- Sits inside a thin domed lid, under the head of a screw that holds the lid's rod handle. It keeps the handle from denting or tearing the sheet. Two per lid, 8,000 a year.
- Lid: 0.8 mm stainless. Its inner face there is part of a ring surface: an arc of 45.2 mm radius, whose centre runs round the lid's axis at 102 mm.
- Screw: M5 x 8 with a 9.5 mm button head, square to that face and 17° from upright. The handle's thread starts at the lid's outer face.
- Load: about 40 N outwards. A hand at the end of the cross grip also twists the handle by 2.2 N·m about the line through both screws; the two places share it.
- Steam and condensate, above food.

The twist matters more than the pull. A plain washer would pass 1.1 N·m into the sheet within a few millimetres of the hole. So the saddle is long across the line of the handle: 36 mm, which gives an 18 mm lever and some 60 N at its end. Along the handle 14 mm is enough, as it covers the screw's head.

It has to lie on the lid all over, or it would press only at its edges. It is therefore pressed to the lid's own shape, 45.2 mm one way and a much flatter curve the other.

The material is 2 mm 304 stainless, stiff beside the 0.8 mm lid and safe above food. It still leaves the 8 mm screw almost 5 mm of thread. The blank is laser cut with 3 mm corners, pressed, pierced 5.5 mm and tumbled, so no sharp edge meets a cleaning cloth.

CAD program (CadQuery, mm):

```python
"""Saddle. A curved washer that spreads the handle's twist over the lid."""

from math import asin, degrees
import cadquery as cq

LID_T = 0.8
CROWN_R = 102
SHOULDER_R = 46
HANDLE_D = 10
ARCH_R = 400
SADDLE_SIZE = (14, 36, 2)
SADDLE_CORNER = 3
HANDLE_HOLE = 5.5
ARCH_ANGLE = degrees(asin(CROWN_R / (ARCH_R - SHOULDER_R - HANDLE_D / 2)))  # the arch touches both shoulders


def under_shoulder(depth):
    """The room that lies depth under the sheet of the lid's shoulder, in the axes of a handle screw."""
    tilt = cq.Location((0, 0, -SHOULDER_R), (0, 1, 0), -ARCH_ANGLE)
    crown = cq.Location((-CROWN_R, 0, 0), (0, 0, 1), 180)
    torus = cq.Solid.makeTorus(CROWN_R, SHOULDER_R - LID_T - depth)
    return cq.Workplane(obj=torus.moved(tilt * crown))


result = (
    cq.Workplane("XY")
    .rect(*SADDLE_SIZE[:2])
    .extrude(-8)
    .edges("|Z")
    .fillet(SADDLE_CORNER)
    .faces(">Z")
    .workplane(origin=(0, 0, 0))
    .hole(HANDLE_HOLE)
    .intersect(under_shoulder(0))
    .cut(under_shoulder(SADDLE_SIZE[2]))
)
```
